One mop of a cleaning robot swings out sideways on a toothed sector. This part drives the sector from a geared stepper. Datum: stepper's top face, z up along its shaft, mm. Its ears, 0.8 thick, lie just below that face and rest on posts.

- Shaft: 5 mm with two flats 3 apart, from z 1.7 to 8; the part is pressed on.
- Sector: 60 teeth, module 0.8, 20° pressure angle, profile shift −0.3, nylon, z 19.1 to 23.5, centre 28.8 away.
- At home a gap of the sector points at this part, and the line of centres lies 47° anticlockwise of the shaft's flats, seen from above.
- The swinging gearcase fills the space beside the shaft up to z 19.1, and comes within 6.7 of its axis.
- A fixed deck lies at z 24. A plain 4 mm peg hangs from it on the shaft's axis, down to z 19.4.
- Torque: 0.13 N m in use; a clutch slips at 0.2.
- 50,000 a year, no grease service.

The teeth are needed 11 mm above the end of the shaft, so this is a pinion on a tall hollow shank, moulded in acetal, which runs dry on nylon.

At 28.8 mm from a 60-tooth sector of module 0.8, twelve teeth fit, with a profile shift of +0.3 to match. They are 4.6 mm wide. When the clutch slips, the tooth force is 0.2 / 0.0048 = 42 N, or about 40 MPa over the 4.3 mm that mesh: acceptable for a rare knock.

That force acts some 13 mm above a grip only 6.3 mm long, and would tilt the pinion out of mesh. So the top has a 4.2 mm bore that runs on the peg, and the teeth end 0.6 below the deck.

The shank is 8 mm across, just inside the tooth roots, and clears the gearcase by 2.7. The flatted hole, 4.93 by 2.96, is tight on the shaft, and is turned 47° from a tooth so that the home position meshes.

CAD program (CadQuery, mm):

```python
"""Mop pinion. It reaches up past the gearcase to the sector, and runs on a peg of the deck."""

import math
import cadquery as cq

DRAFT = 0.6
GATE_SINK = 0.6  # the top ends this far below the deck, which leaves room for the stub of a gate
DECK_Z = 76
SECTOR_MODULE = 0.8
BACKLASH = 0.13
SECTOR_PINION = 12
CASE_DEPTH = 16.1
STEPPER_BORE = (4.93, 2.96)  # tight on the double-flat 5 x 3 shaft
MOP_FACE_Z = 55
MOP_PINION_ANGLE = 82
MOP_STEPPER_Z = 52
MOP_STEPPER_ANGLE = 35  # the way that the body lies


def polar(radius, angle):
    return radius * math.cos(math.radians(angle)), radius * math.sin(math.radians(angle))


def tapered(d, z0, z1):
    """A disc at z0, extruded to z1 and narrowing on the way by its draft."""
    r0 = d / 2
    r1 = r0 - abs(z1 - z0) * math.tan(math.radians(DRAFT))
    return (
        cq.Workplane("XZ")
        .polyline([(0, z0), (r0, z0), (r1, z1), (0, z1)])
        .close()
        .revolve(360, (0, 0), (0, 1))
    )


def flanks(teeth, module, middle):
    """One involute tooth about the angle middle; pinions are shifted out."""
    shift, pitch, pressure = 0.3, module * teeth / 2, math.radians(20)
    base, root, tip = pitch * math.cos(pressure), pitch + module * (shift - 1.25), pitch + module * (shift + 1)

    def involute(angle):
        return math.tan(angle) - angle

    def half(r):
        thickness = module * (math.pi / 2 + 2 * shift * math.tan(pressure) - BACKLASH)
        return math.degrees(thickness / (2 * pitch) + involute(pressure) - involute(math.acos(min(base / r, 1))))

    radii = [root, max((root + tip) / 2, pitch), tip]
    return [polar(r, middle - half(r)) for r in radii], [polar(r, middle + half(r)) for r in radii[::-1]]


def gear(teeth, module, angle, z0, z1):
    """A pinion with a tooth at the given angle."""
    outline = cq.Workplane("XY", origin=(0, 0, z0))
    for k in range(teeth):
        up, down = flanks(teeth, module, angle + k * 360 / teeth)
        outline = outline.lineTo(*up[0]) if k else outline.moveTo(*up[0])
        outline = outline.threePointArc(up[1], up[2]).lineTo(*down[0]).threePointArc(down[1], down[2])
    return outline.close().extrude(z1 - z0)


def flatted(d, across, z0, z1):
    plane = cq.Workplane("XY", origin=(0, 0, z0))
    return plane.circle(d / 2).extrude(z1 - z0).intersect(plane.rect(2 * d, across).extrude(z1 - z0))


low, top = MOP_FACE_Z + CASE_DEPTH - 0.3 - MOP_STEPPER_Z, DECK_Z - GATE_SINK - MOP_STEPPER_Z

result = (
    gear(SECTOR_PINION, SECTOR_MODULE, MOP_PINION_ANGLE - MOP_STEPPER_ANGLE, low, top)
    .union(tapered(8, low, 1.7))
    .cut(flatted(*STEPPER_BORE, 1.7, 8.2))
    .cut(tapered(4.2, top, 8.2))
)
```
